A cage of thin bars forms the rear half of a ball over a rover's electronics. It needs a light, translucent lining that keeps out dust, lets radio through and survives handling outdoors.

The lining lies against the bars' inner faces, which are 1.7 mm wide. Measured from the ball's centre, the cage's inner nodes lie at 79.9 mm radius. Going rearward from the seam there are twelve nodes at 2.4 mm, the first at the top; twelve at 23.7 mm, turned by 15°; twelve at 47.5 mm, in line with the first; six at 71.7 mm, turned by 30°; and one at the pole. Straight bars join neighbouring nodes into triangles.

At the bottom an oblong neck, 20 mm wide fore and aft and 56 mm across, passes through, centred on the seam. Round the neck the cage has a collar, 3 mm wide and flush with the bars' inner faces, with 0.2 mm of play to the neck. Contents stay within 74 mm of the centre, but for two stays that end in the seam and keep within 1.5 mm of its plane. Two linings a year.

A moulded or thermoformed dome would need a tool for two pieces a year. The cage's openings are flat triangles, so a flat sheet can follow them. I use frosted polycarbonate film, 0.25 mm thick, which folds cold without cracking and lets radio through.

All 72 facets are laser-cut as one net and folded from the pole outward. The film lies at 79.8 mm radius, which leaves 0.1 mm for glue behind the bars.

Where two facets meet without a fold, their edges stand 0.3 mm apart. The gap falls behind a 1.7 mm bar, so the glue closes it. Several folds meet at each node and would crumple there, so each node gets a 1.6 mm relief hole, also hidden behind the cage. At the twelve nodes 23.7 mm from the seam an opening's corner comes to 1.21 mm from the hole's axis. A 2.4 mm hole would be hidden by only 0.01 mm there, and the least slip in gluing would let dust in. The 1.6 mm hole is hidden by 0.41 mm, and the glue round it keeps dust out.

The cut-out for the neck has straight sides and 6 mm chamfers, with 0.4 mm of room along the neck's sides. There the film is glued to the cage's collar, which it overlaps by at least 1.9 mm.

The part in FreeCAD (millimetres):

```python
"""Rear skin."""

import math
import FreeCAD as App
import Part
from FreeCAD import Vector

NODE_R = 82.5
CAGE_DEPTH = 2.6
RINGS = (2.5, 12, 0), (24.5, 12, 15), (49, 12, 0), (74, 6, 0)  # distance from the seam, nodes, first angle
SKIN_R, SKIN_T, SKIN_GAP = NODE_R - CAGE_DEPTH - 0.1, 0.25, 0.4  # outer radius, 0.1 inside the cage for glue; wall; gap round the neck
SKIN_SLIT, SKIN_RELIEF = 0.3, 1.6  # the film's edges meet behind bars, and its folds end in holes behind the nodes
NECK_D, NECK_L, NECK_Z, NECK_H = 20, 18, -86, 10  # oblong neck under the sphere, with the switch at one end and the charge jack at the other


def polar(radius, degrees):
    return radius * math.cos(math.radians(degrees)), radius * math.sin(math.radians(degrees))


def polygon(corners):
    """A flat face with the given corners."""
    return Part.Face(Part.makePolygon([*corners, corners[0]]))


def strut(a, b, d, toward):
    """A round strut from a to b, with its seam line on the side of a third point."""
    way = b - a
    rod = Part.makeCylinder(d / 2, way.Length)
    rod.Placement = App.Placement(a, App.Rotation(toward - a, Vector(), way, "ZXY"))
    return rod


def facets(side, radius):
    """The triangles of one half cage; the rear half's polar cap is turned by one node."""
    def ring(x, count, first):
        first += 30 * (side < 0 and count == 6)
        return [seam_point(math.sqrt(NODE_R**2 - x**2), first + k * 360 / count, side * x) * (radius / NODE_R) for k in range(count)]

    a, b, c, d = (ring(*row) for row in RINGS)
    shift, pole, triangles = int(side < 0), Vector(side * radius, 0, 0), []
    for k in range(12):
        triangles += [(a[k - 1], a[k], b[k - 1]), (b[k - 1], a[k], b[k]), (b[k - 1], b[k], c[k]), (c[k - 1], b[k - 1], c[k])]
    for k in range(6):
        j = 2 * k + shift
        triangles += [(c[j - 1], c[j], d[k]), (c[j - 2], c[j - 1], d[k - 1]), (d[k - 1], c[j - 1], d[k]), (d[k - 1], d[k], pole)]
    return triangles, a


def seam_point(radius, degrees, x=0):
    """About the sphere's x axis, from the top toward -y."""
    z, y = polar(radius, degrees)
    return Vector(x, -y, z)


def dome(side, radius, skirt=0):
    """A faceted half ball; skirt carries its rim on past the seam."""
    triangles, rim = facets(side, radius)
    foot = [p - Vector(side * skirt, 0, 0) for p in rim]
    walls = [(rim[k - 1], rim[k], foot[k], foot[k - 1]) for k in range(len(rim)) if skirt]
    return Part.makeSolid(Part.makeShell([polygon(corners) for corners in (*triangles, *walls, foot)]))


def net(side, radius):
    """The facets from the pole outward, each with the number of the one that it is folded from."""
    triangles = sorted(facets(side, radius)[0], key=lambda corners: -round(abs(sum(p.x for p in corners)), 3))
    return [(corners, next((k for k, other in enumerate(triangles[:n]) if sum(p in other for p in corners) == 2), None)) for n, corners in enumerate(triangles)]


def slits(side, radius):
    """The edges where two facets meet without a fold."""
    folded = net(side, radius)
    pairs = [[p for p in corners if p in other] for n, (corners, parent) in enumerate(folded) for k, (other, _) in enumerate(folded[:n]) if k != parent]
    return [ends for ends in pairs if len(ends) == 2]


def skin_notch():
    """Where the neck passes through the film."""
    x, y, c = NECK_D / 2 + SKIN_GAP, NECK_L + NECK_D / 2 + SKIN_GAP, 6
    plan = [(x, c - y), (x, y - c), (x - c, y), (c - x, y), (-x, y - c), (-x, c - y), (c - x, -y), (x - c, -y)]
    return polygon([Vector(px, py, NECK_Z) for px, py in plan]).extrude(Vector(0, 0, 2.5 * NECK_H))


side = -1

nodes = {tuple(round(v, 3) for v in p): p for corners in facets(side, SKIN_R)[0] for p in corners}
cuts = slits(side, SKIN_R)

skin = dome(side, SKIN_R).cut(dome(side, SKIN_R - SKIN_T, skirt=1))
for p in nodes.values():
    # the seam line of each hole falls into a slit, or outside the rim
    toward = next((b if (a - p).Length < 0.001 else a for a, b in cuts if min((a - p).Length, (b - p).Length) < 0.001), p - Vector(side, 0, 0))
    skin = skin.cut(strut(p * 0.98, p * 1.01, SKIN_RELIEF, toward))
for a, b in cuts:
    across = a.cross(b).normalize() * SKIN_SLIT
    face = polygon([p - across * 0.5 for p in (a * 0.98, b * 0.98, b * 1.01, a * 1.01)])
    skin = skin.cut(face.extrude(across))
skin = skin.cut(skin_notch())

result = skin
Part.show(result)
```
